Motors leave on pallets with a ground shaft end sticking out, and it must arrive without dents or scratches.

- Shaft end: 32 mm diameter, 60 mm long, round, with a 0.8 mm chamfer and an M10 centre thread in its end face.
- A key is already fitted: 10 mm wide, its top 19 mm from the shaft's axis, from 7.5 to 52.5 mm ahead of the shaft's shoulder.
- A ring on the motor's face stands 4 mm ahead of the shoulder; stay clear of it.
- The cover must stay on through transport, come off by hand without tools, and leave no mark on the seat.
- Handling knocks only, indoors and in a lorry.
- 2,000 a year, one per motor, thrown away or reused by the fitter.

LDPE is soft enough not to mark a ground seat and stretches over it, and a thin cup with a closed end is a simple moulding.

The cup is 38 mm across at its mouth and 62.5 mm long, with 1.5 mm walls and 1° of draft. Its mouth stops 5 mm ahead of the shoulder, so it clears the motor's raised ring. Inside, the closed end stays 6 mm off the shaft's end, so a light knock there meets plastic and air first.

A hump along one side makes room for the key. It is 12.2 mm wide inside at the mouth and still clears the key at its far end after draft.

A plain drafted bore would touch nowhere reliably. Three small ribs grip instead, over the outer 20 mm or so of the shaft. They are 0.1 to 0.3 mm tight on the radius and bow the thin wall, so the pull stays light.

The model, in CadQuery:

```python
"""Shaft cap. Transport cap, with a hump over the key on the -y side.

z = 0 is the shaft's shoulder, and the shaft's end points to -z.
"""

import math
import cadquery as cq

END_D = 32.01
KEY_W = 10
KEY_L = 45
KEY_Z = -30
DIE_ROOT_R = 0.6
CAP_D, CAP_TIP, CAP_MOUTH, CAP_ROUND, CAP_WALL = 38, -67.5, -5, 10, 1.5
CAP_RIB = [(-61.5, 15.7, 1.25, 1.6), (-39, 15.9, 1.75, 1), (-31, 17.1, 0.7, 0.7)]  # sections: z, radius of the tip, height, width; 0.3 to 0.1 tight over 20


def lean(height, angle):
    """How far a drafted wall moves over this height."""
    return height * math.tan(math.radians(angle))


length, draft = CAP_MOUTH - CAP_TIP, 1
hump = CAP_MOUTH - KEY_Z + KEY_L / 2 + 1


def cup(wall):
    """The round body, set in by wall from the outside."""
    r = CAP_D / 2 - wall
    tip = CAP_TIP + wall
    section = (
        cq.Sketch()
        .polygon([(0, CAP_MOUTH), (r, CAP_MOUTH), (r - lean(length - wall, draft), tip), (0, tip), (0, CAP_MOUTH)])
        .vertices("<Y and (not <X)")
        .fillet(CAP_ROUND - wall)
    )
    return cq.Workplane("XZ").placeSketch(section).revolve(360, (0, 0, 0), (0, 1, 0))


def channel(wall):
    """The drafted hump over the key, set in by wall from the outside."""
    grow = CAP_WALL - wall
    section = (
        cq.Sketch()
        .rect(KEY_W + 2.2 + 2 * grow, 12.2 + 2 * grow)
        .vertices()
        .fillet(1.2 + grow)
    )
    mouth = cq.Plane(origin=(0, 2 - END_D / 2, CAP_MOUTH), xDir=(1, 0, 0), normal=(0, 0, -1))
    return cq.Workplane(mouth).placeSketch(section).extrude(hump + grow, taper=draft)


rib = cq.Workplane(
    obj=cq.Solid.makeLoft(
        [
            cq.Workplane("XY", origin=(tip + height / 2, 0, z)).rect(height, width).val()
            for z, tip, height, width in CAP_RIB
        ],
        True,
    )
)

cap = cup(0).union(channel(0)).cut(cup(CAP_WALL)).cut(channel(CAP_WALL))

# the hollow corners: along the hump's sides, under its end, and around the floor of its channel
floor_z = CAP_MOUTH - hump
end_z = floor_z - CAP_WALL
inside_corners = (
    cq.selectors.BoxSelector((-8, -18, -35), (8, -16.6, -25))
    + cq.selectors.BoxSelector((-1, -18.5, end_z - 0.5), (1, -17, end_z + 0.5))
    + cq.selectors.BoxSelector((-6, -20, floor_z - 0.5), (6, -17, floor_z + 0.5))
)
cap = cap.edges(inside_corners).fillet(DIE_ROOT_R)

for angle in (90, 210, 330):  # three ribs grip the shaft and bow the wall
    cap = cap.union(rib.rotate((0, 0, 0), (0, 0, 1), angle))

result = cap
```
